- Ties the wearer's calf to the shank bar of a passive leg exoskeleton, so that the linkage follows the leg.
- Datum: the calf's axis, upright. The bar's flat inner face stands 75 mm outboard.
- Bar: two M5 threads on its centreline, 40 mm apart in height. Button heads of 7.6 mm diameter and 2.2 mm height stand on the same face in two columns, 13 mm each side of the centreline.
- Calf: up to 116 mm across, inside a 5 mm foam lining.
- The leg enters from the front of its inner side. One 25 mm strap closes the gap; each buckle tab has three screw holes 14 mm apart.
- Load: about 3 kg of linkage swung by the leg; allow 50 N.
- Worn over work trousers. 4 a year, left and right.

A shell has to spring open for the leg and still hold the bar steady, so the piece is thin round the calf and solid at the bar. It is sintered in PA12, which bends without cracking and needs no mould.

The shell is 3 mm thick with a 63 mm inside radius: 58 mm for the calf and 5 mm for the foam. It wraps 302° and leaves a gap of about 61 mm at the front of the inner side.

A block 42 mm wide fills the space out to the bar. Two channels, 9 mm wide and 8 mm deep, run down it and clear the screw heads. The M5 screws go in from inside the cuff, their heads sunk in 11 mm bores so that they stay off the leg.

Near each end a rib 4.5 mm proud gives the buckle's three screws 7.5 mm of nylon. The shape is the same upside down, so one piece fits both legs.

CAD program (CadQuery, mm):

```python
"""Calf cuff."""

import math
import cadquery as cq

CLEAR = {2.5: 2.9, 3: 3.4, 4: 4.5, 5: 5.5, 6: 6.6, 8: 9, 10: 11}
SLIDE_H = 24
HIP_X, BAR_T, JOINT_GAP = 249, 6, 8
LOWER_THIGH_X = HIP_X - SLIDE_H - BAR_T
KNEE_X = LOWER_THIGH_X - JOINT_GAP - BAR_T
LOWER_SHANK_X = KNEE_X - SLIDE_H - BAR_T
CALF_CUFF = dict(r=66, x=100, h=72, bar_x=LOWER_SHANK_X, ends=(-110, 192), row=34, straps=(0,))
CUFF_WALL = 3
CUFF_SEAT = 5.5
CUFF_RIB = 4.5
CUFF_SCREWS = (-20, 20)
ROW_ZS = (-14, 0, 14)


def polar(r, angle):
    return r * math.cos(math.radians(angle)), r * math.sin(math.radians(angle))


def arc_band(r0, r1, a0, a1):
    middle = (a0 + a1) / 2
    return (
        cq.Workplane("XY")
        .moveTo(*polar(r0, a0))
        .lineTo(*polar(r1, a0))
        .threePointArc(polar(r1, middle), polar(r1, a1))
        .lineTo(*polar(r0, a1))
        .threePointArc(polar(r0, middle), polar(r0, a0))
        .close()
    )


def screw_rows(ends, row):
    """A plane at each end of a cuff, where its straps are screwed on: x round the leg, y up, z out of the shell."""
    return [
        cq.Plane(origin=(0, 0, 0), xDir=(*polar(1, angle + 90), 0), normal=(*polar(1, angle), 0))
        for angle in (ends[0] + row, ends[1] - row)
    ]


c = CALF_CUFF
r, h = c["r"], c["h"]

face, screws = c["bar_x"] - c["x"], [(0, z) for z in CUFF_SCREWS]

shell = (
    arc_band(r - CUFF_WALL, r, *c["ends"])
    .extrude(h)
    .translate((0, 0, -h / 2))
    .edges()
    .filter(lambda edge: abs(edge.Length() - CUFF_WALL) < 0.01)
    .fillet(8)
)

# the pad's back is an arc in the middle of the shell's wall
pad_r = r - CUFF_WALL / 2
pad_x = math.sqrt(pad_r**2 - 21**2)
pad = (
    cq.Workplane("XY", origin=(0, 0, -h / 2))
    .moveTo(pad_x, -21)
    .lineTo(face, -21)
    .lineTo(face, 21)
    .lineTo(pad_x, 21)
    .threePointArc((pad_r, 0), (pad_x, -21))
    .close()
    .extrude(h)
    .edges("|X")
    .fillet(1.5)
)
slots = (
    cq.Workplane("XY", origin=(0, 0, -h))
    .pushPoints([((r + face + 5) / 2, s * 13) for s in (-1, 1)])
    .rect(face + 3 - r, 9)
    .extrude(2 * h)
    .edges("|Z")
    .fillet(2)
)

part = (
    shell.union(pad)
    .cut(slots)
    .cut(cq.Workplane("YZ").pushPoints(screws).circle(CLEAR[5] / 2).extrude(face))
    .cut(cq.Workplane("YZ").pushPoints(screws).circle(11 / 2).extrude(face - CUFF_SEAT))
)

rib_outline = cq.Sketch().rect(10, h).vertices().fillet(2)
for row in screw_rows(c["ends"], c["row"]):
    rib = cq.Workplane(row).workplane(offset=r - 1).placeSketch(rib_outline).extrude(CUFF_RIB + 1)
    pilots = (
        cq.Workplane(row)
        .workplane(offset=r - CUFF_WALL - 1)
        .pushPoints([(0, z + step) for z in c["straps"] for step in ROW_ZS])
        .circle(2.3 / 2)
        .extrude(CUFF_RIB + CUFF_WALL + 1)
    )
    part = part.union(rib).cut(pilots)

result = part
```
